This outer plate closes the running gear of a pool robot that lies in the sun between swims, and it carries the outer ends of two rollers. With z from the floor, x from mid-length and y outward from the middle plane, the toothed roller wheels turn at (±172, 46) between y 165 and 190.5, with bores that widen outward from 15 to 15.5 mm, each pulled by up to 390 N at y 177 in a jam. The body offers posts for 4.2 mm screws at (±131, 52), 10.3 mm thick and ending at y 197, and at (±66, 128), ending at y 191 under a 2.5 mm hood; a loose drive pin with a 12 mm end at (0, 137) reaches y 200 through a 26 mm hole in the hood and must not wander out. A year takes 60,000.

The plate is seen and sunlit, so it is ASA, moulded as a dished shell 2.5 mm thick. The dish gives depth for what grows from its back.

Two hollow stubs, 15.1 mm at the root, carry the wheels with about 0.4 mm of play. At the root, 390 N × 14 mm on 257 mm³ makes 21 MPa. A sharp corner there can more than double this and reach ASA's yield near 45 MPa, so it has a radius of 0.6 mm, which the chamfer in the wheel's bore clears. That holds the peak to about 41 MPa, a thin margin that only a jam calls on. Their 11 mm cores keep the stubs' wall near 2 mm. If the cores alone hollowed the 19 mm collar behind each stub, it would be 4.3 mm thick where it joins the 2.5 mm face, and a plain floor that stops the pin in the middle socket would be 4.6 mm thick; both would leave sink marks on the seen side. So a 14 mm well, 8 mm deep, is sunk into the face over each stub, and the stub's core ends 2.5 mm short of it. The collar's wall is then 2.5 mm at the face, where 390 N × 25.5 mm on 475 mm³ makes 21 MPa. The corner between collar and face has a radius of 1.5 mm, which holds the peak there to about 41 MPa too; 1 mm would let it come near yield. Round the core's end the collar is still about 4 mm thick, but what sinks there lies down the well or on the back. The socket's floor is cored to 2.5 mm, and a cross of 1.5 mm ribs on it stops the pin. A fine texture on the face hides the slight sinks that remain. Two long ribs brace the stubs against each other, and the upper one also ties them to sockets over the lower posts, which take the pull into the body.

Those posts stand 262 mm apart, and both mouldings shrink by varying amounts. The sockets and their screw holes are therefore 0.7 mm longer than wide. The cross in the blind middle socket stands 0.4 mm beyond the drive pin's end and keeps it in. The screw heads sink into wells. Four slots of 10 × 2.2 mm run along the lower edge.

The part in build123d (millimetres):

```python
"""Side plate. Here x is along, y is up from the floor and z is outward from the middle plane: the brief's z is y here, and its y is z."""

import math
from build123d import *

WALL = 2.5  # usual moulded wall
DRAFT = 0.6  # least draft, degrees
CLEAR_L = 4.6
ROLLER_X, ROLLER_Z = 172, 46
PULLEY_Z = 137
GUIDE_X = 66
GUIDE_Z = 128
WHEEL_IN, WHEEL_OUT = 165, 190.5
STUB_D = 15  # the side plate's stub axle
STUB_WELL_D, STUB_WELL = 14, 8  # well in the face over each stub, against sink marks: diameter and depth
PIN_OUT = 200
PIN_END_D = 12
PLATE_BACK, PLATE_EDGE, PLATE_EAR, PLATE_FACE = 193.5, 197, 200, 205
PLATE_RIM = [(206, 22, 26), (206, 73, 28), (36, 103, 26), (34, 172, 33)]
PLATE_FLAT = [(196, 36, 8), (196, 53, 9), (18, 82, 38), (16.5, 149, 16)]
PLATE_EARS = [(81, 80, 0), (81.5, 151.5, 15.5), (22, 120, 0)]
PLATE_SCREW_X, PLATE_SCREW_Z = 131, 52
PLATE_SLOTS, PLATE_SLOT_PITCH, PLATE_SLOT_Z = 4, 71, 26.5
PLATE_RIB_OUT = 191.2
PLATE_SOCKET_D, PLATE_SOCKET_PLAY = 10.8, 0.7  # the sockets for the lower posts are longer than wide, for the mouldings' shrinkage


def slope(angle):
    return math.tan(math.radians(angle))


def both_sides(half):
    """The corners of a right half, bottom to top, with their mirror images: an anticlockwise outline."""
    return [*half, *[(-c[0], *c[1:]) for c in reversed(half) if c[0]]]


def rect(x0, x1, y0, y1, r=0):
    return [(x0, y0, r), (x1, y0, r), (x1, y1, r), (x0, y1, r)]


def corners_of(corners):
    """Each corner's point and radius, and the directions of the sides before and after it."""
    points = [Vector(c[0], c[1]) for c in corners]
    for k, c in enumerate(corners):
        yield points[k], c[2] if len(c) > 2 else 0, (points[k] - points[k - 1]).normalized(), (points[(k + 1) % len(points)] - points[k]).normalized()


def inset(corners, by):
    """An anticlockwise outline moved inward, its radii following."""
    moved = []
    for point, r, before, after in corners_of(corners):
        point += Vector(-before.Y - after.Y, before.X + after.X) * (by / (1 + before.dot(after)))
        moved.append((point.X, point.Y, r and max(r - math.copysign(1, before.cross(after).Z) * by, 0.3)))
    return moved


def outline(corners):
    """A face from corners (x, y) or (x, y, radius)."""
    ends = []
    for point, r, before, after in corners_of(corners):
        half = math.acos(max(-1, min(1, before.dot(after)))) / 2
        crest = point + (after - before).normalized() * (r / math.cos(half) - r) if r else None
        ends.append((point - before * (r * math.tan(half)), crest, point + after * (r * math.tan(half))))
    edges = []
    for (start, crest, end), following in zip(ends, ends[1:] + ends[:1]):
        if crest is not None:
            edges.append(Edge.make_three_point_arc(start, crest, end))
        edges.append(Edge.make_line(end, following[0]))
    return Face(Wire(edges))


def blend(levels, plane=Plane.XY, mode=Mode.ADD):
    """A ruled loft through (corners, height) levels."""
    add(Solid.make_loft([(plane.offset(z) * outline(corners)).outer_wire() for corners, z in levels], ruled=True), mode=mode)


def pad(corners, z0, z1, draft=DRAFT, plane=Plane.XY, mode=Mode.ADD):
    """An outline at z0, extruded to z1 and narrowing by the draft."""
    if draft:
        blend([(corners, z0), (inset(corners, abs(z1 - z0) * slope(draft)), z1)], plane, mode)
    else:
        extrude(plane.offset(z0) * outline(corners), amount=z1 - z0, dir=plane.z_dir, mode=mode)


def pocket(corners, z0, z1, draft=DRAFT, plane=Plane.XY):
    pad(corners, z0, z1, draft, plane, Mode.SUBTRACT)


def turned(profile, places=((0, 0),), plane=Plane.XY, mode=Mode.ADD):
    """A profile of (r, z) corners, revolved at each place."""
    solid = Solid.revolve(Plane.XZ * outline(profile), 360, Axis.Z)
    add([plane * solid.moved(Pos(*place)) for place in places], mode=mode)


def boss(places, d, z0, z1, draft=DRAFT, plane=Plane.XY, mode=Mode.ADD, lead=0):
    """Round bosses of diameter d at z0, narrowing to z1, where lead is a chamfer."""
    r, back = d / 2 - abs(z1 - z0) * slope(draft), math.copysign(lead, z1 - z0)
    turned([(0, z0), (d / 2, z0), *([(r, z1 - back), (r - lead, z1)] if lead else [(r, z1)]), (0, z1)], places, plane, mode)


def hole(places, d, z0, z1, draft=0, plane=Plane.XY, lead=0):
    """Holes of diameter d at their mouth z0, narrowing to z1, with a lead-in."""
    r, way = d / 2 - abs(z1 - z0) * slope(draft), math.copysign(lead, z1 - z0)
    turned([(0, z0), *([(d / 2 + lead, z0), (d / 2, z0 + way)] if lead else [(d / 2, z0)]), (r, z1), (0, z1)], places, plane, Mode.SUBTRACT)


def oblong(places, d, longer, z0, z1, draft=0):
    """Holes of width d at their mouth z0, so much longer along x, narrowing to z1."""
    with BuildSketch(Plane.XY.offset(z0)) as mouths:
        with Locations(*places):
            SlotOverall(d + longer, d)
    extrude(mouths.sketch, amount=z1 - z0, taper=draft, mode=Mode.SUBTRACT)


GUIDES = [(-GUIDE_X, GUIDE_Z), (GUIDE_X, GUIDE_Z)]
PLATE_SCREWS = [(-PLATE_SCREW_X, PLATE_SCREW_Z), (PLATE_SCREW_X, PLATE_SCREW_Z)]
ROLLERS = [(-ROLLER_X, ROLLER_Z), (ROLLER_X, ROLLER_Z)]
PULLEY = [(0, PULLEY_Z)]

rim, flat, ears = both_sides(PLATE_RIM), both_sides(PLATE_FLAT), both_sides(PLATE_EARS)
with BuildPart() as plate:
    blend([(inset(rim, -0.1), PLATE_BACK), (rim, PLATE_EDGE), (flat, PLATE_FACE)])
    blend([(ears, PLATE_BACK), (inset(ears, 0.1), PLATE_EAR - 1.2), (inset(ears, 1.4), PLATE_EAR)])
    blend([(inset(rim, WALL - 0.1), PLATE_BACK - 1), (inset(rim, WALL), PLATE_EDGE - 1.8), (inset(flat, 0.6), PLATE_FACE - WALL)], mode=Mode.SUBTRACT)
    pocket(inset(ears, WALL), PLATE_BACK - 1, PLATE_EAR - WALL, 1)
    inside = PLATE_FACE - WALL + 0.5
    # stub axles on collars, with a radius of 1.5 at the face and 0.6 at the stub's root
    root, collar, shoulder = STUB_D / 2 + 0.05, STUB_D / 2 + 2, WHEEL_OUT + 0.4
    tip = root - 21 * slope(DRAFT)
    turned([(0, inside), (collar + 2, inside), (collar + 2, inside - 0.45), (collar, inside - 0.45, 1.5), (collar - 12 * slope(DRAFT), shoulder),
            (root, shoulder, 0.6), (tip, WHEEL_IN + 5.8), (tip - 0.8, WHEEL_IN + 5), (0, WHEEL_IN + 5)], ROLLERS)
    boss(PULLEY, PIN_END_D + 6.2, inside, PLATE_BACK - 2)  # a socket that keeps the drive pin in
    hole(PULLEY, PIN_END_D + 1.4, PLATE_BACK - 2, PLATE_FACE - WALL, DRAFT, lead=0.6)
    for x, y in ((7.5, 0.75), (0.75, 7.5)):  # a cross on the socket's floor stops the pin
        pad(rect(-x, x, PULLEY_Z - y, PULLEY_Z + y), inside, PIN_OUT + 0.4)
    for z in (ROLLER_Z - 7.5, ROLLER_Z + 7.5):  # two ribs brace the stubs against each other; the upper one also meets the sockets for the lower posts
        pad(rect(-ROLLER_X, ROLLER_X, z - 1, z + 1), inside, PLATE_RIB_OUT)
    boss(PLATE_SCREWS, 15.4, inside, PLATE_RIB_OUT)
    oblong(PLATE_SCREWS, PLATE_SOCKET_D, PLATE_SOCKET_PLAY, PLATE_RIB_OUT, PLATE_EDGE, DRAFT)
    oblong(PLATE_SCREWS, PLATE_SOCKET_D + 1, PLATE_SOCKET_PLAY, PLATE_RIB_OUT, PLATE_RIB_OUT + 1, 45)
    hole(ROLLERS, STUB_D - 4, WHEEL_IN + 5, PLATE_FACE - STUB_WELL - WALL, DRAFT)
    hole(ROLLERS, STUB_WELL_D, PLATE_FACE + 1, PLATE_FACE - STUB_WELL, DRAFT)
    boss(GUIDES, 14.4, PLATE_EAR - 2, PLATE_BACK)
    hole(PLATE_SCREWS, 10, PLATE_FACE + 1, PLATE_EDGE + WALL, 1)
    hole(GUIDES, 10, PLATE_EAR + 1, PLATE_BACK + 2, 1)
    oblong(PLATE_SCREWS, CLEAR_L, PLATE_SOCKET_PLAY, PLATE_BACK - 1, PLATE_FACE)
    hole(GUIDES, CLEAR_L, PLATE_FACE, PLATE_BACK - 1)
    with BuildSketch(Plane.XY.offset(PLATE_FACE)):
        with Locations((0, PLATE_SLOT_Z)), GridLocations(PLATE_SLOT_PITCH, 0, PLATE_SLOTS, 1):
            SlotOverall(10, 2.2)
    extrude(amount=-14, mode=Mode.SUBTRACT)

result = plate.part
```
